- Strings a heater's rings and spacers together in line, in vacuum, round a source at up to 1000 °C.
- Heights start at the rear face of a tantalum base plate, 6 mm thick, with a 1.7 mm hole.
- On the plate stands a stack of alumina tubes and thin ceramic and metal plates. It ends at 213.5 mm. Tube bores are 1.6 mm and plate holes 1.7 mm.
- At the front, a live heater wire bridges over the end. Its legs leave 2.4 mm clear on each side of the axis, and the underside of its arch is at about 216.9 mm.
- Behind the base plate, up to 3 mm is free.
- It carries only the stack's weight and handling knocks. The stack must never be squeezed when hot.
- 120 a year.

The base plate is tantalum, so a tantalum wire can be welded to it and stands the heat. The wire is 1.5 mm, to thread the 1.6 mm bores, and runs 2 mm past the plate's rear face to give the weld some metal.

The front end needs a stop wider than a 1.7 mm hole but well inside the live wire's legs. An upset head 2.4 mm across and 0.6 mm high does both, and leaves about 1.2 mm to each leg. A nut would be wider and could loosen with the heating cycles.

Alumina grows more than tantalum: over about 207 mm and 980 K the difference is near 0.4 mm. So the head's underside stands 0.5 mm above the cold stack, which makes the wire 216.6 mm long overall. Without that slack the hot beads would pull on the weld and load the thin plates.

The model, in FreeCAD:

```python
"""Tie wire. Its rear end is z = 0, 2 mm behind the base plate's rear face.

BASE_Z and the heights built on it count from the mounting flange, 65 mm behind that face.
"""

import FreeCAD as App
import Part
from FreeCAD import Vector

SHORT_BEAD = 15
BASE_Z = 65
BASE_T = 6
CAGE_Z = BASE_Z + BASE_T
RING_T = 1
LONG_BEAD = 41
GUIDE_T = 2
SHIELD_T = 0.5
TIE_D, TIE_HEAD_D, TIE_HEAD_H, TIE_Z = 1.5, 2.4, 0.6, BASE_Z - 2
TIE_SLACK = 0.5  # set before the ties are welded: hot, the beads outgrow them by 0.4
SHIELD_Z = CAGE_Z + GUIDE_T + SHORT_BEAD
CRUCIBLE_RINGS = [SHIELD_Z + SHIELD_T + SHORT_BEAD + k * (LONG_BEAD + RING_T) for k in range(4)]
NOZZLE_RINGS = [CRUCIBLE_RINGS[-1] + k * (SHORT_BEAD + RING_T) for k in (1, 2, 3)]
TIE_L = NOZZLE_RINGS[-1] + RING_T + TIE_SLACK + TIE_HEAD_H - TIE_Z

wire = Part.makeCylinder(TIE_D / 2, TIE_L - TIE_HEAD_H)
head = Part.makeCylinder(TIE_HEAD_D / 2, TIE_HEAD_H, Vector(0, 0, TIE_L - TIE_HEAD_H))
tie = wire.fuse(head).removeSplitter()

result = tie
Part.show(result)
```
